- Carries two folding blades on a drone's motor. 480 a year.
- Datum: shaft axis, on the motor's top face, z up, in mm.
- Motor: 12 diameter spigot, 6 high; four M5 screws in a square on a 32 circle.
- Blades: each turns on a steel sleeve, 16 diameter and 18.2 long, round an M10 screw. The sleeve takes the screw's clamp, so the blade stays free. Blade root, washers and spring make a stack 18.2 high and 38 across.
- A separate 5 thick plate closes the stack from above. The M5 screws clamp it too, so it needs support at that height.
- Folded, both blades lie side by side, pointing the same way. At the widest they reach 38 to one side of their pivot and 60 to the other, and one blade's 38 faces the other's 60.
- Each blade pulls outward with 6.6 kN at 2,800 rpm and lifts 195 N. Torque 23 N m. Half the motors hang upside down, so there the lift points toward the motor.
- Rain and grit.

Folding sets the length. Side by side, the blades need 38 + 60 = 98 mm between pivots. I put the pivots 110 mm apart, which leaves 12 mm clear.

The base is 12 mm thick. Even if it took a blade's whole pull, the section beside the pivot would see 6,600 / ((38 - 10) x 12) = 20 MPa of tension. The pull acts at the blade's mid-height, 14.5 mm above the base's own, so it also bends the base: 6,600 x 14.5 / ((38 - 10) x 12² / 6) = 142 MPa. Together that is 162 MPa. On a standing motor a blade's lift bends the base the other way. On a hanging one it adds to the bending: acting some 400 mm beyond the pivot, it makes 195 x 400 / ((38 - 10) x 12² / 6) = 116 MPa. That brings the sum to 278 MPa, a little over half of the 500 MPa or so at which 7075-T6 yields. The thickness is there for the M10 threads, which need about their own diameter in length. 7075-T6 gives them strength to hold the clamp under vibration.

Two walls rise 18.2 mm from the base, each round a pair of M5 screws. They hold the top plate at the stack's height, so tightening those screws can't pinch the blades. They are 10 mm wide and stay well inside the blade roots.

The outline swells round the pivots and the middle and narrows between them to save mass. Base and walls are milled from one block, which keeps joints out of the load path.

The part in OpenSCAD (millimetres):

```openscad
// Propeller hub.

$fn = 96;

CLEAR_M5 = 5.5;
SPIGOT_D = 12;
PROP_PCD = 32;
PROP_BOLTS = [for (x = [-1, 1], y = [-1, 1]) [x * PROP_PCD / sqrt(8), y * PROP_PCD / sqrt(8)]];
PIVOT_X = 55;
EYE_R = 19;
HUB_W = 60;
HUB_T = 12;
ROOT_T = 14;
BLADE_BORE = 16;
THRUST_WASHER = [30, BLADE_BORE + 0.1, 1.5];
DISC_FITTED = 1.2;
FORK_GAP = ROOT_T + 2 * THRUST_WASHER[2] + DISC_FITTED;
eps = 0.1;

function xy(p) = [p[0], p[1]];
function unit(v) = v / norm(v);

// Arc of radius r that rounds corner p between its neighbours a and b
function corner_arc(a, p, b, r) =
    let (
        u = unit(a - p),
        v = unit(b - p),
        angle = acos(u * v),
        centre = p + unit(u + v) * r / sin(angle / 2),
        start = p + u * r / tan(angle / 2) - centre,
        from = atan2(start[1], start[0]),
        sweep = sign(cross(p - a, b - p)) * (180 - angle),
        steps = ceil(abs(sweep) * $fn / 360)
    )
    [for (i = [0 : steps]) centre + r * [cos(from + sweep * i / steps), sin(from + sweep * i / steps)]];

// A closed outline through (u, v, corner radius).
module rounded(corners) {
    n = len(corners);
    polygon([
        for (i = [0 : n - 1])
            each corner_arc(xy(corners[(i + n - 1) % n]), xy(corners[i]),
                            xy(corners[(i + 1) % n]), corners[i][2])
    ]);
}

module hub_outline() {
    half = [[0, HUB_W / 2 + 3, 14], [30, EYE_R - 1, 16], [PIVOT_X + EYE_R, EYE_R + 1, EYE_R - 1]];
    upper = concat([for (i = [2, 1]) [-half[i][0], half[i][1], half[i][2]]], half);
    lower = [for (i = [len(upper) - 1 : -1 : 0]) [upper[i][0], -upper[i][1], upper[i][2]]];
    rounded(concat(upper, lower));
}

module hole(d) {
    translate([0, 0, -eps])
        cylinder(d = d, h = HUB_T + FORK_GAP + 2 * eps);
}

difference() {
    union() {
        linear_extrude(HUB_T)
            hub_outline();
        for (side = [-1, 1])
            linear_extrude(HUB_T + FORK_GAP)
                hull()
                    for (end = [-1, 1])
                        translate([side * PROP_BOLTS[3][0], end * PROP_BOLTS[3][1]])
                            circle(d = 10);
    }
    hole(SPIGOT_D);
    for (p = PROP_BOLTS)
        translate(p)
            hole(CLEAR_M5);
    for (x = [-PIVOT_X, PIVOT_X])
        translate([x, 0])
            hole(10);
}
```
